- One screw that keeps a sliding tube in its steel housing, stops it at both ends of its stroke and prevents it from turning.
- Datum: the seat under the head, z = 0, with -z inward. The seat lies 3.8 mm from the axis of a Ø10 barrel, in a Ø4 counterbore. At nominal sizes nothing may stand out of the barrel.
- Housing thread: M2 × 0.25 from z = 0 to the bore's wall at z = -2.3.
- Tube: Ø2.99, with a keyway 1.2 wide whose floor is at z = -3.2. Seat and floor each vary by ±0.05. The screw must never clamp the tube.
- Load: 50 N along the tube, at the keyway's end. Turning play of the tube within ±1°, bore play of 0.01 included.
- Taken out with a hand tool for cleaning; washed weekly.
- Yearly need: 5,000.

The point is both stop and key, so it must be hard: 420 stainless, turned and threaded from bar, slotted, hardened, and the point ground.

**Point.** Ø1.19 in the 1.2 keyway; with the bore's play the tube turns by ±0.42°. If the 50 N bears only near its far end, bending is 50 × 0.8/0.165 = 242 MPa. A 0.1 radius eases its root.

**Length.** 3.0 under the head leaves 0.2 over the keyway's floor. Seat, floor and screw at ±0.05 each use up 0.15, so it cannot clamp. The thread stops at 2.1, also 0.2 short of the tube.

**Thread.** The fine pitch gives six full turns in this short wall. A relief of Ø1.65 under the head lets it seat fully. Tightening alone could let the screw work loose under the tube's knocks, and a loose screw stands out of the barrel and can let the tube go. So the thread carries a nylon locking patch over its middle three turns, put on after hardening and left undrawn; once the patch no longer drags, fit a new screw.

**Head.** Ø3.6 × 1 with an R0.5 edge. With a sharp edge its corner would stand 5.13 from the barrel's axis; rounded, it stays just inside 5. The slot is 0.5 deep and leaves 0.5 beneath.

CAD program (OpenSCAD, mm):

```openscad
// Guide screw. z = 0 is under the head.

$fn = 96;

BORE_D = 3;  // the housing's bore, which guides the tube
SCREW_D = 2;
HEAD_D = 3.6;
HEAD_H = 1;
HEAD_R = 0.5;
SLOT_W = 0.6;
SLOT_DEPTH = 0.5;
HEAD_SEAT = 3.8;  // from the barrel's axis
RELIEF_D = 1.65;
RELIEF_L = 0.4;
SHOULDER_GAP = 0.2;  // from the thread's end to the bore
POINT_PLAY = 0.01;  // across the keyway
POINT_GAP = 0.2;  // over the keyway's floor
POINT_EDGE = 0.1;  // lead-in and root radius
KEYWAY_W = 1.2;
KEYWAY_FLOOR = 0.6;  // from the axis
POINT_D = KEYWAY_W - POINT_PLAY;
SCREW_L = HEAD_SEAT - KEYWAY_FLOOR - POINT_GAP;
THREAD_L = HEAD_SEAT - BORE_D / 2 - SHOULDER_GAP;

thread_chamfer = (SCREW_D - RELIEF_D) / 2;
eps = 0.01;

function arc(center, r, start, end, steps = $fn / 4) = [
    for (i = [0:steps])
        let (a = start + (end - start) * i / steps)
        center + r * [cos(a), sin(a)]
];

module section() {
    polygon(concat(
        [
            [0, -SCREW_L],
            [POINT_D / 2 - POINT_EDGE, -SCREW_L],
            [POINT_D / 2, POINT_EDGE - SCREW_L]
        ],
        // root of the point
        arc([POINT_D / 2 + POINT_EDGE, -THREAD_L - POINT_EDGE], POINT_EDGE, 180, 90),
        [
            [RELIEF_D / 2, -THREAD_L],
            [SCREW_D / 2, thread_chamfer - THREAD_L],
            [SCREW_D / 2, -RELIEF_L],
            [RELIEF_D / 2, -RELIEF_L],
            [RELIEF_D / 2, 0],
            [HEAD_D / 2, 0]
        ],
        // rounded head
        arc([HEAD_D / 2 - HEAD_R, HEAD_H - HEAD_R], HEAD_R, 0, 90),
        [[0, HEAD_H]]
    ));
}

module screw() {
    difference() {
        rotate_extrude() section();
        // slot
        translate([-HEAD_D, -SLOT_W / 2, HEAD_H - SLOT_DEPTH])
            cube([2 * HEAD_D, SLOT_W, SLOT_DEPTH + eps]);
    }
}

screw();
```
